Inside a solar plug's nose, this part carries 30 A from a fuse clip to a 4 mm pin that pushes in from outside. With the clip's underside as zero, the nose has a 4.5 mm hole up to a ledge at 9.1, then a bore of 5.5 to a plastic guard at 21.6; the pin's tip comes in as far as 13.1, and a sprung contact band, 8.6 long and 4.6 across, must sit round it with its waist 4.9 behind its outer end. The clip, 0.5 thick, has a 3.2 hole in a 5.4 dish, drawing the fuse pulls it with up to 20 N, and 200,000 a year are wanted for service up to 85 °C.

Copper gives the conductivity, and cold heading forms the stepped, hollow blank with little waste. Only the lead-in and the band's recess, an undercut, are turned. The part is tinned.

- **Barrel:** 5.4 mm across, bored 4.3 for the pin and 10.5 deep, so the pin's tip stays 2.3 off the floor. It ends at 21.3, short of the guard.
- **Recess:** 4.6 across and 8.8 long behind a 0.6 lip that keeps the band in. The tube left round it is 6.3 mm², or 4.8 A/mm², the tightest section that carries the full current.
- **Shank:** 4.4 across and 9.3 long in a 9.1 wall, for 0.2 of float. The barrel's step bears on 7 mm² of ledge, about 3 MPa at 20 N.
- **Tail:** hollow, 3.2 across, rolled into a 4.6 head that clamps the clip against the shank's shoulder.

The model, in CadQuery:

```python
"""Socket contact."""

import cadquery as cq

SEAM = 60
SHOULDER = 57.5
EDGE = 0.3
NOSE_L = 22.5
GUARD_L = 2
SOCKET_SETBACK = GUARD_L + EDGE  # no deeper, so that the mating pin passes the band's waist
PLUG_L = SHOULDER + NOSE_L
CHAMBER_FLOOR = 28.5
FUSE_L = 85
FUSE_PLAY = 1
CLIP_T = 0.5
DISH_H = 0.5
SHANK_D = 4.4
TAIL_D, TAIL_BORE, CLINCH_D, CLINCH_H, CLINCH_R = 3.2, 2, 4.6, 0.7, 0.5
SOCKET_D, SOCKET_BORE, SOCKET_DEPTH, SOCKET_FLOOR, SOCKET_MOUTH_D = 5.4, 4.3, 10.5, 1.5, 4.8
RECESS_D, RECESS_L, RECESS_LIP = 4.6, 8.8, 0.6
FUSE_STOP = CLIP_T + CLINCH_H - DISH_H
FUSE_Z = CHAMBER_FLOOR + FUSE_STOP
CHAMBER_ROOF = FUSE_Z + FUSE_L + FUSE_PLAY + FUSE_STOP - SEAM
SOCKET_Z = CHAMBER_ROOF + DISH_H
SOCKET_L = PLUG_L - SOCKET_SETBACK - SOCKET_Z
SOCKET_SHANK_L = SOCKET_L - SOCKET_DEPTH - SOCKET_FLOOR
RECESS_TOP = SOCKET_L - RECESS_LIP


def riveted_shank(length):
    """A shank through the housing's wall, and a hollow tail that is rolled over the clip."""
    shank = cq.Workplane("XY").circle(SHANK_D / 2).extrude(length)
    for d, z, h in ((TAIL_D, 0, CLIP_T), (CLINCH_D, -CLIP_T, CLINCH_H)):
        ring = cq.Workplane("XY", origin=(0, 0, z)).circle(d / 2).circle(TAIL_BORE / 2).extrude(-h)
        shank = shank.union(ring)
    return shank.faces("<Z").edges().fillet(CLINCH_R)


recess = cq.Workplane("XY", origin=(0, 0, RECESS_TOP)).circle(RECESS_D / 2).extrude(-RECESS_L)

socket = (
    riveted_shank(SOCKET_SHANK_L)
    .faces(">Z")
    .workplane()
    .circle(SOCKET_D / 2)
    .extrude(SOCKET_FLOOR + SOCKET_DEPTH)
    .faces(">Z")
    .workplane()
    .cskHole(SOCKET_BORE, SOCKET_MOUTH_D, 90, depth=SOCKET_DEPTH)
    .cut(recess)
)

result = socket
```
